Halfway up a 10 kV post, one metal part joins the upper insulating rod to the lower tube and takes in the surge current. Distances run from its upper lip toward the crossarm.
- Rod: 30 mm across, ending at 77 mm. The clamp fitting above grips it up to 31.7 mm before the lip. At least 60 mm of rod must stay free of metal.
- A clamp band 10 mm wide sits at 16 mm on a bare belt 53 mm across; rubber covers the rest, to 59 mm across and at least 3 mm thick.
- Tube: begins at 41 mm, thread M39 x 3 to 63 mm, then a 36 mm bore.
- A disc spring presses with 3.6 kN at 80 mm.
- The conductor pulls 4 kN sideways, 80 mm before the lip.
- Outdoors, -40 to +40 C; 20,000 a year.

The band needs metal high on the post, but metal against the rod there would leave only 32 mm of insulation. So the upper end is a cup, 44 mm inside and 37 deep, and steel first meets the rod at its floor. That leaves 69 mm. Four 4 mm holes near the floor let rubber in and air out.

Below the hub a thread 18 mm long enters the tube, and a thin spigot follows it, 35.7 mm across, where dies can crimp the steel onto the rod. The thread's root is the weakest section: 503 Nm on a ring 35.3 by 30 mm gives 242 MPa even if the rod inside takes nothing. S355 bar this thick yields at about 335.

Two grooves on each side of the belt key the rubber's edges. The shape is round throughout except for the holes, so it is turned from bar, drilled and galvanised.

The model, in FreeCAD:

```python
"""Middle electrode, drawn upside down: its upper lip lies at z = 0, and z rises toward the crossarm.

ROD_Z and BAND_Z count from a zero 103 mm before the lip; ELECTRODE_Z is the lip's place from there.
"""

import math

import FreeCAD as App
import Part
from FreeCAD import Vector

ROD_D = 30  # 180 MPa at 4 kN across the head; the bores round it are drawn as crimped
ROD_Z = 40
ROD_L = 140
BARREL_EDGE = 2
SEAL_W, SEAL_DEPTH = 2, 1  # grooves that key the rubber
SEAL_AT = (4, 8)  # from the mouth, on a lip that is not crimped
LEAD_IN = 0.5
SEAT_D = 53
SEAT_PLAY = 0.04  # comes off the electrode; the band screws take it up
BAND_Z = 119
SEAT_AT, HUB_H, ELECTRODE_H = 16, 41, 80  # from the cup's lip
CUP_D, CUP_H = 44, 37  # the rod meets metal only at its floor; its wall is not primed, so that the rubber in it shrinks onto the rod
PASSAGES, PASSAGE_D, PASSAGE_AT = 4, 4, 34  # rubber and air run through the cup's wall, behind the seals
THREAD_D = 39
THREAD_CHAMFER = 1.5
SPIGOT_D, SPIGOT_THREAD = 35.7, 18  # crimped beyond the thread
ELECTRODE_Z = BAND_Z - SEAT_AT
ELECTRODE_SEALS = [*SEAL_AT, *[2 * SEAT_AT - at for at in SEAL_AT]]
ELECTRODE_SOCKET = ROD_Z + ROD_L - ELECTRODE_Z


def corner_arc(x, z, start, middle, end):
    """A barrel edge's arc round the centre (x, z), through three angles in degrees."""
    points = [Vector(x + BARREL_EDGE * math.cos(math.radians(a)), 0, z + BARREL_EDGE * math.sin(math.radians(a)))
              for a in (start, middle, end)]
    return Part.Arc(*points).toShape()


bore, cup, hub, thread, spigot = ROD_D / 2, CUP_D / 2, (SEAT_D - SEAT_PLAY) / 2, THREAD_D / 2, SPIGOT_D / 2
step = HUB_H + SPIGOT_THREAD

points = [(hub, BARREL_EDGE)]
for at in sorted(ELECTRODE_SEALS):
    low, high = at - SEAL_W / 2, at + SEAL_W / 2
    points += [(hub, low), (hub - SEAL_DEPTH, low), (hub - SEAL_DEPTH, high), (hub, high)]
points += [(hub, HUB_H), (thread, HUB_H), (thread, step), (spigot, step + THREAD_CHAMFER),
           (spigot, ELECTRODE_H - LEAD_IN), (spigot - LEAD_IN, ELECTRODE_H), (0, ELECTRODE_H),
           (0, ELECTRODE_SOCKET), (bore, ELECTRODE_SOCKET), (bore, CUP_H + LEAD_IN), (bore + LEAD_IN, CUP_H),
           (cup, CUP_H), (cup, BARREL_EDGE)]
outline = Part.makePolygon([Vector(x, 0, z) for x, z in points])
lip = Part.LineSegment(Vector(cup + BARREL_EDGE, 0, 0), Vector(hub - BARREL_EDGE, 0, 0)).toShape()
section = Part.Face(Part.Wire([
    *outline.Edges,
    corner_arc(cup + BARREL_EDGE, BARREL_EDGE, 180, 225, 270),
    lip,
    corner_arc(hub - BARREL_EDGE, BARREL_EDGE, 270, 315, 360),
]))
electrode = section.revolve(Vector(0, 0, 0), Vector(0, 0, 1), 360)

passage = Part.makeCylinder(PASSAGE_D / 2, hub - bore, Vector(SEAT_D / 2, 0, PASSAGE_AT), Vector(-1, 0, 0))
electrode = electrode.cut([passage.rotated(Vector(0, 0, 0), Vector(0, 0, 1), 360 * k / PASSAGES) for k in range(PASSAGES)])

result = electrode
Part.show(result)
```
